- Stiffener between a fan motor and the 0.6 mm steel rear panel that carries it.
- The motor turns at 1,600 rpm (27 Hz). Motor and fan weigh 0.75 kg, and the fan sits 60 mm in front of the panel. Their nodding frequency should be 40 Hz or more.
- Datum: centre of the panel's inner face.
- Motor: two M4 screws at x = ±24, y = 0, from behind the panel into the motor's feet. Its core starts 16 mm in front of the feet; its coil begins 26 mm above centre.
- The panel is screwed to the cabinet at x = ±158, y = ±28.
- Side walls at x = ±151. Air slots in the panel begin 30 mm above and below centre and must stay open.
- Room air, mixed with moist air from the food at up to 75 °C. A heater ring at 550 °C crosses in front of the rail at x = ±100; its tube starts 46 mm in front of the panel.
- 30,000 a year.

A thin panel alone would let the motor nod, so the rail has to carry the load out to the panel's screws. It is 300 mm long, 1 mm short of the wall at each end, and so ends 8 mm from the line of those screws.

The section is a channel, 48 mm wide with 15 mm legs, in 1.2 mm stainless 430. Its second moment of area is about 1,700 mm⁴; a flat strip of the same width and thickness has 48 × 1.2³ / 12 = 7 mm⁴. The estimate for the nodding frequency is 58 Hz, about twice the motor's speed, and a first sample must confirm it.

The legs point away from the panel. They end short of the motor's core and pass 2 mm below its coil, and the width leaves 6 mm to the air slots. The web lies flat on the panel for spot welding. A progressive die makes it, with two 4.5 mm holes for the motor's screws.

The model, in CadQuery:

```python
"""Motor rail."""

import cadquery as cq

RAIL_LONG, RAIL_W, RAIL_LEG, RAIL_T = 300, 48, 15, 1.2  # on this rail the motor nods at about twice its speed
MOTOR_SCREWS = [(-24, 0), (24, 0)]
CLEAR = 4.5
UP = (True, True, False)


def channel(length, width, leg, t, radius):
    """Sheet lying on z = 0, with both edges along x folded up."""
    inside = (
        cq.Workplane("XY", origin=(0, 0, t))
        .box(length, width - 2 * t, leg, centered=UP)
        .edges("|X and <Z")
        .fillet(radius)
    )
    return (
        cq.Workplane("XY")
        .box(length, width, leg, centered=UP)
        .edges("|X and <Z")
        .fillet(radius + t)
        .cut(inside)
    )


screw_holes = cq.Workplane("XY").pushPoints(MOTOR_SCREWS).circle(CLEAR / 2).extrude(RAIL_T)

rail = channel(RAIL_LONG, RAIL_W, RAIL_LEG, RAIL_T, RAIL_T).cut(screw_holes)

result = rail
```
